Please design the seal where four motor cables leave the top of a robot's cast turret. It has to grip them, so that a tug outside doesn't reach the wiring inside, and keep grinding dust and spatter out.

The opening is a drilled hole of 32 mm through a wall about 10 mm thick. A spot face 40 mm across surrounds it on the outside. Two of the cables are 9 mm in diameter and two are 6 mm; where each one passes is up to you. They stand still relative to the turret. Both ends of the cables carry plugs that won't go through a hole of cable size.

300 a year.

Grip and seal both come from squeeze, so this is one rubber plug, pressed in a two-part mould that parts at the flange's top.

The body is 33 mm across for the 32 mm hole and 12 mm long, so it reaches through the wall. Its lower edge is tapered to start it in the hole. A flange of 38 by 3 mm lies inside the 40 mm spot face and stops the plug from being pushed through.

The cable holes are 0.6 mm under size: 8.4 mm for the power cables and 5.4 for the encoder cables. I spread them round the middle so that at least 3.6 mm of rubber stays between any two, and about 4 mm to the rim. Since the plugs can't pass, a bush with closed holes couldn't be put on the cables. So it is slit to each hole and the cables are laid in from the side. Pressing the bush into the turret closes the slits again. The four cuts are made with a thin blade after moulding: each runs straight out from a hole to the rim, through flange and body, over the full 15 mm of height. The blade takes out no rubber; the model draws its cuts 0.1 mm wide only to show them.

The model, in CadQuery:

```python
"""Lead bush."""

import cadquery as cq


def half_section(points):
    """The sketch of (radius, z) points, to be revolved about z."""
    return cq.Workplane("XZ").polyline(points).close()


LEAD_HOLE = 32
HARNESS = {"waist power": (9, 8.6, 5.8), "waist encoder": (6, 0.2, 1.9), "shoulder power": (9, 0.8, 10.4), "shoulder encoder": (6, -6.7, 9.8), "power trunk": (13, 6.7, -5.1), "signal trunk": (10, -4.2, -9), "feeder": (12, -8.8, 1)}
HOOD_LEADS = {"waist power": (8, 0), "waist encoder": (-2, -7), "shoulder power": (-1, 8), "shoulder encoder": (-9, 1)}  # each cable's place in the bush, from its middle
CABLE_GRIP, BUSH_FLANGE, BUSH_GRIP = 0.6, 3, 1  # a bush's holes are so much under their cables, and its body so much over its seat
SLIT = 0.1  # a thin blade's cut, made after moulding: it takes out no rubber, and is drawn this wide to show it
seat = LEAD_HOLE
length = 12
flange = LEAD_HOLE + 6
cables = [(HARNESS[name][0], *place) for name, place in HOOD_LEADS.items()]

r = (seat + BUSH_GRIP) / 2
bush = half_section(
    [(0, -length), (r - 1, -length), (r, 2 - length), (r, 0), (flange / 2, 0), (flange / 2, BUSH_FLANGE), (0, BUSH_FLANGE)]
).revolve(360, (0, 0, 0), (0, 1, 0))
for d, x, y in cables:
    bush = bush.copyWorkplane(cq.Workplane("XY", origin=(x, y, BUSH_FLANGE))).hole(d - CABLE_GRIP)
    # from the hole straight out to the rim, to lay the cable in
    slit = cq.Workplane(cq.Plane((x, y, 0), (x, y, 0), (0, 0, 1))).box(flange, SLIT, 3 * length, centered=(False, True, True))
    bush = bush.cut(slit)

result = bush
```
